Design the moving half of a drone's arm hinge, 400 a year. Datum: the arm's axis where it crosses the meeting face; x outward, z up.

- A 35 mm tube enters from outside, with its end at x = 14.5. A lead guide, 27.6 mm across with a 1.5 mm flange, lies ahead of it.
- The arm folds 135 degrees about an 8 mm pin at y = 27, in two flanged bushes of 10 mm outside diameter, 9.5 mm long.
- A lock seat, 12 mm across and 8 mm long, goes in from below at x = 0.5, y = -27. Its screw's point needs 11 mm of depth.
- The fixed half's lugs, 8.5 mm in radius, lie below z = 0 on both pins. The flanges need 1.3 mm over them.
- A spring leaf is screwed underneath with M4 at x = 38 and 50, on a seat at z = -21.1.

The rotor, at x = 285, lifts with 121 N and twists with 5.5 N·m. Expect mist and dust.

Lift bends the hinge with 121 x 0.285 = 34 N·m, and its faces must stay true, so this is milled 6061-T6, anodised. At 400 a year a fixture pays, a die doesn't.

The upper half carries both lugs, 8.5 mm in radius. The lower half is cut back to 8.8 mm round the fixed lugs. Its slanted faces stop the arm at 135 degrees, and the flat face at x = 0 stops it open.

The sleeve is 41 mm outside and 35.1 mm inside, which leaves a bond gap. Near its root the bending stress is about 11 MPa. Its 3 mm wall is short for M4 threads, so four ribs raise it to nearly 4 mm on top and at the sides, and 3.5 mm under the leaf. Five short screws there pin the bonded tube and leave its bore free for leads.

A 28 mm passage takes the guide. The lock seat's bore is blind and leaves 9 mm of metal above it. All three seats for bushes, lock and leaf are cut from below in one set-up.

The part in build123d (millimetres):

```python
"""Outer hinge."""

from math import cos, radians, sin, tan
from build123d import *

LEAD_IN = 0.5
FOLD = 135
PIN_Y, LUG_R, LUG_GAP, LAP_GAP, LUG_BLEND = 27, 8.5, 0.3, 1.3, 4.2
FLANGE_T, FLANGE_H, PASSAGE_D = 11, 21.5, 28
SLEEVE_L, SLEEVE_DEPTH, RIB_W, RIB_FOOT = 48, 46, 8, 30  # a rib runs out 30 degrees round its sleeve
OUTER_SLEEVE = (41, FLANGE_H, 35.1)
CROSS_BOLT_X, SIDE_BOLT_X = 28, 50
BUSH_D = 10
LOCK_TAPER, LOCK_GRIP, LOCK_POINT, LOCK_DRAW = 1 / 3, 4.5, 2.5, 0.5  # the seat lies LOCK_DRAW outboard of the screw
LOCK_SEAT = (12, 8)
CATCH_SCREWS = (38, 50)
CATCH_PRELOAD = 0.4  # its seat is cut back this far, so that it presses on the fixed half
CATCH_Z = CATCH_PRELOAD - FLANGE_H
X, Y, Z = Vector(1, 0, 0), Vector(0, 1, 0), Vector(0, 0, 1)
ON_FLOOR = (Align.CENTER, Align.CENTER, Align.MIN)


def polar(r, angles):
    return [(r * cos(radians(a)), r * sin(radians(a))) for a in angles]


def facing(point, way):
    return Location(Plane(origin=point, z_dir=way))


def boss(points, way, d, length, mode=Mode.ADD):
    with Locations(*[facing(p, way) for p in points]):
        Cylinder(d / 2, length, align=ON_FLOOR, mode=mode)


def hole(points, way, d, depth):
    boss(points, way, d, depth, Mode.SUBTRACT)


def mouth(points, way, d):
    """The lead-in chamfer of a bore."""
    with Locations(*[facing(p, way) for p in points]):
        Cone(d / 2 + LEAD_IN, d / 2 - LEAD_IN, 2 * LEAD_IN, align=ON_FLOOR, mode=Mode.SUBTRACT)


def corners(sketch, test):
    return [v for v in sketch.vertices() if test(v.X, v.Y)]


def near(a, b):
    return abs(a - b) < 0.01


def lug_plan(way):
    """The half of a hinge's height that carries both lugs; its sleeve points along way."""
    with BuildSketch() as plan:
        with Locations((way * FLANGE_T / 2, 0)):
            Rectangle(FLANGE_T, 2 * (PIN_Y + LUG_R))
        with Locations((0, PIN_Y), (0, -PIN_Y)):
            Circle(LUG_R)
        fillet(corners(plan, lambda x, y: near(x, way * FLANGE_T)), 3)
        fillet(corners(plan, lambda x, y: near(abs(y), PIN_Y - LUG_R)), LUG_BLEND)
    return plan.sketch


def relief_plan(way):
    """The half that clears the other hinge's lugs. Its slanted faces stop the folded arm."""
    x0, y0 = LUG_R * sin(radians(FOLD)), PIN_Y + LUG_R * cos(radians(FOLD))
    y1 = PIN_Y - 1.5
    side = [(0, y0), (way * x0, y0), (way * (x0 - (y1 - y0) / tan(radians(FOLD))), y1), (way * FLANGE_T, y1)]
    with BuildSketch() as plan:
        Polygon(*(side + [(x, -y) for x, y in side[::-1]])[::-way], align=None)
        with Locations((0, PIN_Y), (0, -PIN_Y)):
            Circle(LUG_R + LUG_GAP, mode=Mode.SUBTRACT)
        fillet(corners(plan, lambda x, y: near(x, 0)), LUG_BLEND + LUG_GAP)
    return plan.sketch


def sleeve_section(outside, flats):
    """Four flats for the screw heads: cut into a thick sleeve, or raised on a thin one as ribs."""
    with BuildSketch() as section:
        Circle(outside / 2)
        if flats < outside / 2:
            Rectangle(2 * flats, 2 * flats, mode=Mode.INTERSECT)
        else:
            left, right = polar(outside / 2, (RIB_FOOT, -RIB_FOOT))
            with PolarLocations(0, 4):
                Polygon(right, (flats, -RIB_W / 2), (flats, RIB_W / 2), left, align=None)
    return section.sketch


def hinge_half(way, outside, flats, bore):
    end = way * (FLANGE_T + SLEEVE_L)
    with BuildPart() as part:
        extrude(lug_plan(way), FLANGE_H, dir=way * Z)
        extrude(relief_plan(way), FLANGE_H, dir=-way * Z)
        with BuildSketch(Plane.YZ.offset(way * FLANGE_T)):
            add(sleeve_section(outside, flats))
        extrude(amount=way * SLEEVE_L)
        hole([(end, 0, 0)], -way * X, bore, SLEEVE_DEPTH)
        mouth([(end, 0, 0)], -way * X, bore)
        hole([(end, 0, 0)], -way * X, PASSAGE_D, FLANGE_T + SLEEVE_L + LUG_R)
    return part.part


LOCK_TAKE_UP = 2 * LOCK_DRAW / LOCK_TAPER
TUBE_SCREWS = ((CROSS_BOLT_X, Z), (SIDE_BOLT_X, Y), (SIDE_BOLT_X, -Y), *((x, -Z) for x in CATCH_SCREWS))
LOCK_SEAT_DEPTH = LOCK_GRIP + LOCK_POINT + LOCK_TAKE_UP + 1

with BuildPart() as part:
    add(hinge_half(1, *OUTER_SLEEVE))
    with BuildSketch():  # room for the flanges of bush and seat
        Rectangle(2 * FLANGE_T, 2 * (PIN_Y + FLANGE_T))
        add(relief_plan(1), mode=Mode.SUBTRACT)
    extrude(amount=LAP_GAP, mode=Mode.SUBTRACT)
    split(bisect_by=Plane.XY.offset(CATCH_Z), keep=Keep.TOP)
    hole([(0, PIN_Y, 0)], Z, BUSH_D, FLANGE_H)
    hole([(LOCK_DRAW, -PIN_Y, LAP_GAP)], Z, LOCK_SEAT[0], LOCK_SEAT_DEPTH)
    for x, side in TUBE_SCREWS:
        hole([X * x + side * FLANGE_H], -side, 4, FLANGE_H / 2)

result = part.part
```
